A quadcopter's flat body has an electronics bay on each side of a middle channel. This upright wall separates bay from channel and gives the leads something to be tied to. Heights are from the bottom plate's upper face, lengths from the wall's middle.

- Bottom and top plate: 42 mm apart, each 2.5 mm thick, with round-ended slots of 16.4 x 2.2 mm at ±96 mm.
- End walls: inner faces at ±119 mm.
- A power board, 132 mm long, crosses the wall's line between heights 15 and 17 mm. It is already in place when the wall comes down from above.
- Leads cross within ±74 mm, up to 34 mm high.
- No load beyond the leads' weight.
- 100 a year, with no money for tooling.

The wall is flat and lightly loaded, so I rout it from 2 mm phenolic laminate. That needs no tooling, and the sheet insulates beside the power board.

It is 237 mm long, which leaves 0.5 mm to each end wall, and 41.8 mm high between plates 42 mm apart. Four tabs, 14 mm wide, enter the slots above and below, so the plates hold it without screws. They end 0.1 mm short of the plates' outer faces. Small round reliefs beside each tab let the cutter clear the inside corners, so the shoulders can seat.

One arch, open at the bottom, lets the wall drop over the board. It is 156 mm wide and reaches 35 mm above the bottom plate, enough for board and leads together. A strip of 6.9 mm remains above it and joins the two feet.

The model, in build123d:

```python
"""Divider, drawn flat: x runs along the wall from its middle, y upward from mid-height, which is 21 above the bottom plate's upper face."""

from build123d import *

PLATE_T = 2.5
BAY_H = 42  # between the plates
WALL_T, TAB_W, TAB_PLAY = 2, 14, 0.2
DIVIDER_L = 237
DIVIDER_TABS = (-96, 96)
DIVIDER_ARCH = (156, 35)  # over the power board
CUT = Mode.SUBTRACT
SIDES = (-1, 1)


def corners(x, y):
    return [(i * x, j * y) for i in SIDES for j in SIDES]


def wall_blank(length, tabs):
    with BuildSketch() as sketch:
        Rectangle(length, BAY_H - TAB_PLAY)
        with Locations(*[(x, 0) for x in tabs]):
            Rectangle(TAB_W, BAY_H + 2 * PLATE_T - TAB_PLAY)
        with Locations(*[(x + u, v) for x in tabs for u, v in corners(TAB_W / 2 + 1.1, (BAY_H - TAB_PLAY) / 2)]):
            Circle(1.1, mode=CUT)  # cutter reliefs
    return sketch.sketch


with BuildPart() as wall:
    extrude(wall_blank(DIVIDER_L, DIVIDER_TABS), WALL_T)
    with BuildSketch():
        with Locations((0, -BAY_H / 2)):
            RectangleRounded(DIVIDER_ARCH[0], 2 * DIVIDER_ARCH[1], 8)
    extrude(amount=WALL_T, mode=CUT)

result = wall.part
```
